To find zero on its turning axis, the robot needs a fixed mark on the base. A spring-loaded gauge pin, 3.9 mm thick with a conical tip, hangs in the turntable 228 mm from the axis. When withdrawn, its tip is 137.5 mm above the base plate, and it can be pushed down about 5 mm. The mark has to show the pin one exact position as the turntable creeps past.

The turntable's underside sweeps 139 mm above the same plate, which is 19 mm of mild steel and can be tapped. Only the pin's few newtons act on the part. Dust and damp get in there. 400 a year.

I make a post 136 mm high. Its top is 1.5 mm below the withdrawn pin, so the robot turns freely, and 3 mm below the turntable.

The mark is a 6 mm conical notch in the middle of the top. It is cut in the lathe on the post's own axis, so its place does not depend on where the thread comes to rest. An M12 stud end, with an undercut behind the thread, screws into the base plate until the 25 mm shoulder sits flat. That broad shoulder, not the thread, sets the post upright.

A 6 mm cross hole, 20 mm up, takes a tommy bar for tightening. Load hardly matters, so free-cutting steel 11SMnPb30 is chosen for quick turning and clean threads. Blackening gives it some protection without building up on the notch.

The model, in CadQuery:

```python
"""Mastering post."""

import math
import cadquery as cq

POST_D = 25
POST_H = 136

POST = [(0, -16), (5, -16), (6, -15), (6, -4), (4.7, -4), (4.7, 0), (POST_D / 2, 0), (POST_D / 2, POST_H - 2), (POST_D / 2 - 2, POST_H), (0, POST_H)]

post = cq.Workplane("XZ").polyline(POST).close().revolve(360, (0, 0, 0), (0, 1, 0))

# the gauge's notch, and a hole for a tommy bar
point = math.tan(math.radians(20))
notch = (
    cq.Workplane("XZ", origin=(0, 0, POST_H))
    .polyline([(0, 0), (0, -0.5 - 3 * point), (3, -0.5), (3, 0)])
    .close()
    .revolve(360, (0, 0, 0), (0, 1, 0))
)
tommy_hole = cq.Workplane("YZ", origin=(0, 0, 20)).circle(6 / 2).extrude(POST_D, both=True)

result = post.cut(notch).cut(tommy_hole)
```
